A 1.2 kg solenoid valve has to be mounted on the flank of a telescopic boom, a steel tube 60 × 90 mm with 4 mm walls; this part is what it mounts on. The valve's block is 60 mm long, 50 high and 42 thick, with two through holes for M6 screws 44 mm apart on its long centreline, which lies 13 mm above the tube's middle. On the same flank a lug plate reaches up to 15 mm below the middle, and the tube's corner begins 39 mm above it. Inside, a second tube slides with 1 mm of room, so nothing may come through the wall. The boom works outdoors and shakes on rough ground; 120 a year.

Threads in the boom's own wall would be only 4 mm deep, and a screw that came through would score the sliding tube. So the threads go into a separate pad, welded on the flank.

It has the valve's footprint, 60 × 50 mm. That puts it from 12 mm below the tube's middle to 38 above, on the flat between lug and corner. At 10 mm thick it takes M6 × 50 screws: 42 mm pass through the valve and 8 hold in the pad, ending 2 mm short of the boom's wall. A 1.2 kg valve needs no more.

S355 plate, cut by laser and tapped with two M6 holes 44 mm apart, welds to the boom without trouble and is painted with it.

The part in CadQuery (millimetres):

```python
"""Valve pad. The origin is the centre of the face that the valve lies on, 13 mm above the tube's middle; x runs along the boom, y up, z out from its flank."""

import cadquery as cq

REACH_VALVE_SIZE = (60, 50, 42)
VALVE_PAD_T = 10
BLOCK_SCREWS = 44

result = (
    cq.Workplane("XY")
    .box(*REACH_VALVE_SIZE[:2], VALVE_PAD_T, centered=(True, True, False))
    .translate((0, 0, -VALVE_PAD_T))
    .faces(">Z")
    .workplane(origin=(0, 0, 0))
    .rarray(BLOCK_SCREWS, 1, 2, 1)
    .hole(6)
)
```
